House the motor drive of a prosthetic thumb and carry its tip. Datum: the thumb's knuckle axis at mid-width, X along the thumb, Z toward its back.

The drive block is 14.4 mm wide, from X 11.5 to 50 and Z -13.2 to 2.5. From there to the knuckle it is 8 mm wide, inside the thumb base's swinging fork, which is 16 mm wide. Two M2.5 countersunk screws, 8 mm long, enter its top at X 18 and 39. Its motor, 12 mm wide and 10 high, continues to X 69, centred at Z -7. The tip turns on a 3 mm pin at X 76.5, Z -6, with a tongue 8 mm wide. A steel link, 1.5 mm thick, runs 8.3 mm off centre on the plus side from (0, -8) to (77, 2) and swings slightly. A 1.6 mm lead leaves the motor's end and runs back along the top.

At mid-length the glove leaves 10.2 mm on the minus side, 12.2 on the plus side, and Z -17 to 9. The pad presses with 19 N. 120 a year.

The shell wraps a block, a motor, a moving link and a lead in little more than their own space. Sintered PA12 allows those crossing channels, and only the joint's pin hole is reamed, in line through both sides.

The pocket is 14.7 mm wide for the block and narrows to 12.4 mm for the motor, so the shell slides on from the tip's end. It is lopsided: 9.6 mm on the plain side, 12 mm on the link's side. The link runs in its own channel there, with 0.3 mm beside it and 1.9 mm of wall outside.

Two screws clamp 3 mm of nylon to the block, with their heads sunk well below the surface. The 19 N at the pad, about 88 mm out, tips the shell back on its rear edge at X 12. It also turns the tip against the link, which pushes forward with 19 × 12 / 8 = 29 N on a line 9 mm below that edge. So the front screw sees (19 × 76 + 29 × 9) / 27 = 63 N. At the front, two 3.8 mm cheeks stand 8.4 mm apart for the tongue.

The part in FreeCAD (millimetres):

```python
"""Thumb shell."""

import math
import FreeCAD as App
import Part
from FreeCAD import Vector

LEAD_IN = 0.3
FINGER_W = 16
TONGUE_T = 8
CARRIER_W = 14.4
CARRIER_TOP = 2.5
CARRIER_BOTTOM = -13.2
CARRIER_END = -50
SCREW_Z = -7
CARRIER_SCREWS = (-18, -39)
MOTOR_FACE = -41
MOTOR_SECTION = (12, 10)
MOTOR_L = 28
JOINT_PIN = 3
CHASSIS_T = 3
CARRIER_SINK = (2.7, 5.6)
THUMB_JOINT = (76.5, -6)
THUMB_LINK_Y = 8.3
THUMB_LINK_T = 1.5
THUMB_ROWS = ((12, -9.6, 12, -15.6, 9, 5), (42, -9.6, 12, -15.6, 9, 5), (70.6, -8.6, 11.8, -14.6, 8.6, 4.5))


def section(x, y0, y1, z0, z1, n, mid):
    """The outline across X at x: y0 to y1 wide at height mid, z0 to z1 high. n: 2 an ellipse, 6 nearly square."""
    y, half, edges = (y0 + y1) / 2, (y1 - y0) / 2, []
    for high in (z1 - mid, z0 - mid):
        fine = []
        for k in range(401):
            t = k * math.pi / 400
            rise = abs(math.sin(t)) ** (2 / n) if 0 < k < 400 else 0
            fine.append(Vector(x, y + half * math.copysign(abs(math.cos(t)) ** (2 / n), math.cos(t)), mid + high * rise))
        run = [0]
        for a, b in zip(fine, fine[1:]):
            run.append(run[-1] + (b - a).Length)
        points = [fine[0]]
        for k in range(1, 12):
            s = run[-1] * k / 12
            i = sum(r <= s for r in run) - 1
            points.append(fine[i] + (fine[i + 1] - fine[i]) * ((s - run[i]) / (run[i + 1] - run[i])))
        points.append(fine[-1])
        way = Vector(0, 0, math.copysign(run[-1] / 12, high))
        curve = Part.BSplineCurve()
        curve.interpolate(Points=points, Parameters=[float(k) for k in range(13)], InitialTangent=way, FinalTangent=way * -1)
        edges.append(curve.toShape())
    return Part.Wire(edges)


def even(rows, count):
    """Rows at even steps, on curves that pass through the given ones and never overshoot them."""
    steps = [math.hypot(b[0] - a[0], max(abs(v - u) for u, v in zip(a[1:5], b[1:5]))) for a, b in zip(rows, rows[1:])]
    rates = [[(v - u) / h for u, v in zip(a, b)] for a, b, h in zip(rows, rows[1:], steps)]
    slopes = [rates[0], *([2 * p * q / (p + q) if p * q > 0 else 0 for p, q in zip(a, b)] for a, b in zip(rates, rates[1:])), rates[-1]]
    out = []
    for i in range(count):
        s, k = i * sum(steps) / (count - 1), 0
        while k < len(steps) - 1 and s > steps[k]:
            s, k = s - steps[k], k + 1
        t, h = s / steps[k], steps[k]
        out.append([(1 + 2 * t) * (1 - t) ** 2 * a + t * (1 - t) ** 2 * h * p + t * t * (3 - 2 * t) * b + t * t * (t - 1) * h * q
                    for a, b, p, q in zip(rows[k], rows[k + 1], slopes[k], slopes[k + 1])])
    return out


def body(rows):
    """A smooth solid along X through rows (x, y0, y1, z0, z1, n)."""
    rows = [(*r, (r[3] + r[4]) / 2) for r in rows]
    return Part.makeLoft([section(*r) for r in even(rows, len(rows) + 3)], True, False, False, 8)


def prism(points, way):
    """A polygon, extruded along way."""
    return Part.Face(Part.makePolygon([*points, points[0]])).extrude(way)


def slot(a, b, radius, way):
    """The taut outline round two equal circles that lie across Y, extruded along way."""
    along = (b - a).normalize() * radius
    side = Vector(-along.z, 0, along.x)
    outline = Part.Wire([
        Part.LineSegment(a - side, b - side).toShape(),
        Part.Arc(b - side, b + along, b + side).toShape(),
        Part.LineSegment(b + side, a + side).toShape(),
        Part.Arc(a + side, a - along, a - side).toShape(),
    ])
    return Part.Face(outline).extrude(way)


def pin_hole(point, diameter, width):
    """A fitting hole at (x, z), right through a piece that lies about y = 0, with a lead-in at both mouths."""
    r, half = diameter / 2, width / 2
    x, z = point
    hole = Part.makeCylinder(r, width, Vector(x, -half, z), Vector(0, 1, 0))
    mouths = [Part.makeCone(r + LEAD_IN, r, LEAD_IN, Vector(x, -up * half, z), Vector(0, up, 0)) for up in (1, -1)]
    return hole.multiFuse(mouths).removeSplitter()


def sink_hole(x, z):
    """A countersunk screw hole down from z, with room for the screw's head above it."""
    hole, head = CARRIER_SINK[0] / 2, CARRIER_SINK[1] / 2
    depth = CHASSIS_T + 1
    top, down = Vector(x, 0, z), Vector(0, 0, -1)
    return Part.makeCylinder(hole, depth, top, down).multiFuse([
        Part.makeCone(head, hole, head - hole, top, down),
        Part.makeCylinder(head, depth, top),
    ])


JOINT_BORE = JOINT_PIN + 0.03

shell = body(THUMB_ROWS)
shell = shell.fuse(slot(Vector(64, -FINGER_W / 2, -8.5), Vector(THUMB_JOINT[0], -FINGER_W / 2, THUMB_JOINT[1]), 4.5, Vector(0, FINGER_W, 0)))
shell = shell.removeSplitter()

# room for the tip's eye
shell = shell.cut(prism([Vector(x, -15, z) for x, z in ((68, -1.5), (73, -3), (73, 12), (66, 12))], Vector(0, 30, 0)))
tongue_w = TONGUE_T + 0.4
shell = shell.cut(Part.makeBox(20, tongue_w, 40, Vector(THUMB_ROWS[-1][0], -tongue_w / 2, -20)))

for length, width, height in (
    (0.6 - 2 * CARRIER_END, CARRIER_W + 0.3, CARRIER_TOP - CARRIER_BOTTOM + 0.2),
    (2 * (MOTOR_L - MOTOR_FACE + 0.3), MOTOR_SECTION[0] + 0.4, CARRIER_TOP - SCREW_Z + MOTOR_SECTION[1] / 2 + 0.2),
):
    shell = shell.cut(Part.makeBox(length, width, height, Vector(-length / 2, -width / 2, CARRIER_TOP - height)))

# the link's way
link_y = CARRIER_W / 2 - 2
shell = shell.cut(prism([Vector(x, link_y, z) for x, z in ((10, -10), (72, -3.6), (72, 4.6), (10, -2.5))],
                        Vector(0, THUMB_LINK_Y + THUMB_LINK_T + 0.3 - link_y, 0)))

# the lead's way
shell = shell.cut(prism([Vector(x, y, CARRIER_TOP - 1) for x, y in ((10, 3.8), (42, 3.8), (46, -2), (68.5, -2), (68.5, 6.6), (10, 6.6))],
                        Vector(0, 0, 4.8)))

for x in CARRIER_SCREWS:
    shell = shell.cut(sink_hole(-x, CARRIER_TOP + CHASSIS_T))
shell = shell.cut(pin_hole(THUMB_JOINT, JOINT_BORE, FINGER_W))

result = shell.removeSplitter()
Part.show(result)
```
